- An adapter that stays on a robot arm while a gripper is pushed over it and locked from the side.
- Datum: centre of the underside, z toward the arm. The arm's face lies at z = 7.
- Arm, ISO 9409-1-50-4-M6: flange 63 mm across, bore 31.5 H7, four M6 threads on a 50 mm circle at 45 degrees, 6 mm pin hole at (−25, 0). Some arms bring their own pin at (+25, 0).
- The M6 screws have low heads, 10 mm across and 4 high, which must not stand below z = 0.
- Gripper: seat 63.4 mm across and 7 deep. A hood 17 mm wide, with 3.2 mm corners, fills it from y = 21 outward. M3 screws enter radially at z = 3.5, at 25, 155, 205 and 335 degrees, 6.9 mm deep.
- Load: 140 N sideways when one finger is blocked, 177.5 mm from the arm's face, or 200 N axial.
- Make 1,200 a year, as light as possible.

Everything that locates on the arm must agree, so bolt face, centring boss, rim and pin holes are milled in one set-up from 6061-T6. A second set-up takes off the grip and cuts the underside.

The boss is 31.48 mm across and 2 mm high. The hole at (−25, 0) is reamed for a pressed 6 mm pin; the one at (+25, 0), 3 mm deep, is for an arm's own pin.

Counterbores 4.2 mm deep hide the M6 heads and leave 2.8 mm of metal under them. The rim, 63.34 mm across, fits the gripper's seat with 0.06 mm of play, and a notch with 0.1 mm round the hood sets the angle. Four tapped holes in the rim take the radial screws, which pass beside the counterbores.

The middle carries little, so it is hollowed from below in two steps to 1.7 mm.

The part in FreeCAD (millimetres):

```python
"""Flange plate."""

import math
import FreeCAD as App
import Part
from FreeCAD import Vector

PITCH = {2: 0.4, 2.5: 0.45, 3: 0.5, 10: 1}
CLEARANCE = {2: 2.4, 2.5: 2.9, 3: 3.4, 6: 6.6}
EDGE = 0.3  # seams, dowel holes and handled edges
LEAD = 0.5  # lead-in of spigots and bores
REAM_STOCK, REAMER_ROOM = 0.15, 0.6  # the drill is so much smaller, and goes so much deeper
PRESS = -0.02
SPIGOT_PLAY = 0.06
DRUM_R = 37
RECESS_D = 63.4  # takes the flange plate, and over it the 63 mm flange of ISO 9409-1-50-4-M6
PLATE_T = 7
CAP_SCREW_SINK = 0.2
HOOD_W = 17
HOOD_Y = 21
HOOD_CORNER = 3.2
HOOD_PLAY = 0.1
BOSS_D, BOSS_H, BOSS_PLAY = 31.5, 2, 0.02  # centres in the arm's 31.5 H7 bore
BOLT_CIRCLE = 50
BOLT = 6
FLANGE_PIN_D = 6
FLANGE_PIN_DEPTH = 4
SPARE_PIN_DEPTH = 3
BOLT_HEAD_D, BOLT_HEAD_H = 10.5, 4.2  # counterbores for DIN 7984 M6
PLATE_HOLLOWS = [(17.5, 5.3), (13.5, 7.3)]  # radius and depth; they save weight
PLATE_SCREW, PLATE_SCREW_L, PLATE_SCREW_ANGLES = 3, 12, (25, 155, 205, 335)  # through the wall round the gripper's seat


def polar(radius, angle):
    return radius * math.cos(math.radians(angle)), radius * math.sin(math.radians(angle))


BOLTS = [polar(BOLT_CIRCLE / 2, 45 + 90 * k) for k in range(4)]
PLATE_R = (RECESS_D - SPIGOT_PLAY) / 2
PLATE_THREAD = PLATE_SCREW_L + CAP_SCREW_SINK - DRUM_R + PLATE_R + 2 * PITCH[PLATE_SCREW]


def tapped_hole(size, depth):
    """A blind thread from z = 0 down, with the tap drill two pitches deeper."""
    drill_depth = depth + 2 * PITCH[size]
    # 1 mm longer at the top, to run out of the round rim
    thread = Part.makeCylinder(size / 2, depth + 1, Vector(0, 0, -depth))
    drill = Part.makeCylinder((size - PITCH[size]) / 2, drill_depth, Vector(0, 0, -drill_depth))
    return thread.fuse(drill)


def dowel_hole(diameter, fit, depth):
    """A reamed blind hole from z = 0 down, with a lead-in."""
    drill_depth = depth + REAMER_ROOM
    drill = Part.makeCylinder((diameter - REAM_STOCK) / 2, drill_depth, Vector(0, 0, -drill_depth))
    return blind_bore(diameter + fit, depth, EDGE).fuse(drill)


def blind_bore(diameter, depth, lead):
    """A flat-bottomed hole from z = 0 down, with a lead-in."""
    bore = Part.makeCylinder(diameter / 2, depth, Vector(0, 0, -depth))
    return bore.fuse(Part.makeCone(diameter / 2, diameter / 2 + lead, lead, Vector(0, 0, -lead)))


def plate_outline(radius, play):
    """The flange plate, or its seat, with the notch round the hood."""
    x = HOOD_W / 2 + play
    y = HOOD_Y - play
    r = HOOD_CORNER + play
    # centre of the rounding between the notch and the rim
    cx = x + r
    cy = math.sqrt((radius - r) ** 2 - cx ** 2)
    rim_x, rim_y = cx * radius / (radius - r), cy * radius / (radius - r)
    d = r * (1 - math.sqrt(0.5))

    def arc(*points):
        return Part.Arc(*[Vector(px, py, 0) for px, py in points]).toShape()

    def line(start, end):
        return Part.LineSegment(Vector(*start, 0), Vector(*end, 0)).toShape()

    return Part.Face(Part.Wire([
        arc((-rim_x, rim_y), (0, -radius), (rim_x, rim_y)),
        arc((rim_x, rim_y), (cx, cy + r), (x, cy)),
        line((x, cy), (x, y + r)),
        arc((x, y + r), (x - d, y + d), (x - r, y)),
        line((x - r, y), (-x + r, y)),
        arc((-x + r, y), (-x + d, y + d), (-x, y + r)),
        line((-x, y + r), (-x, cy)),
        arc((-x, cy), (-cx, cy + r), (-rim_x, rim_y)),
    ]))


plate = plate_outline(PLATE_R, HOOD_PLAY).extrude(Vector(0, 0, PLATE_T))
plate = plate.makeChamfer(LEAD, [e for e in plate.Edges if e.CenterOfMass.z < 0.001])

boss = Part.makeCylinder((BOSS_D - BOSS_PLAY) / 2, BOSS_H, Vector(0, 0, PLATE_T))
boss = boss.makeChamfer(LEAD, [e for e in boss.Edges if e.CenterOfMass.z > PLATE_T + BOSS_H - 0.001])
plate = plate.fuse(boss).removeSplitter()

for radius, depth in PLATE_HOLLOWS:
    plate = plate.cut(Part.makeCylinder(radius, depth))

for x, y in BOLTS:
    hole_r = CLEARANCE[BOLT] / 2
    plate = plate.cut(Part.makeCylinder(hole_r, PLATE_T, Vector(x, y, 0)))
    plate = plate.cut(Part.makeCylinder(BOLT_HEAD_D / 2, BOLT_HEAD_H, Vector(x, y, 0)))
    plate = plate.cut(Part.makeCone(hole_r, hole_r + EDGE, EDGE, Vector(x, y, PLATE_T - EDGE)))

pin_hole = dowel_hole(FLANGE_PIN_D, PRESS, FLANGE_PIN_DEPTH)
plate = plate.cut(pin_hole.translated(Vector(-BOLT_CIRCLE / 2, 0, PLATE_T)))
# for an arm that brings its own pin
spare_hole = blind_bore(FLANGE_PIN_D, SPARE_PIN_DEPTH, EDGE)
plate = plate.cut(spare_hole.translated(Vector(BOLT_CIRCLE / 2, 0, PLATE_T)))

for angle in PLATE_SCREW_ANGLES:
    outward = App.Rotation(Vector(0, 0, 1), Vector(*polar(1, angle), 0))
    place = App.Placement(Vector(*polar(PLATE_R, angle), PLATE_T / 2), outward)
    plate = plate.cut(tapped_hole(PLATE_SCREW, PLATE_THREAD).transformed(place.toMatrix()))

result = plate.removeSplitter()
Part.show(result)
```
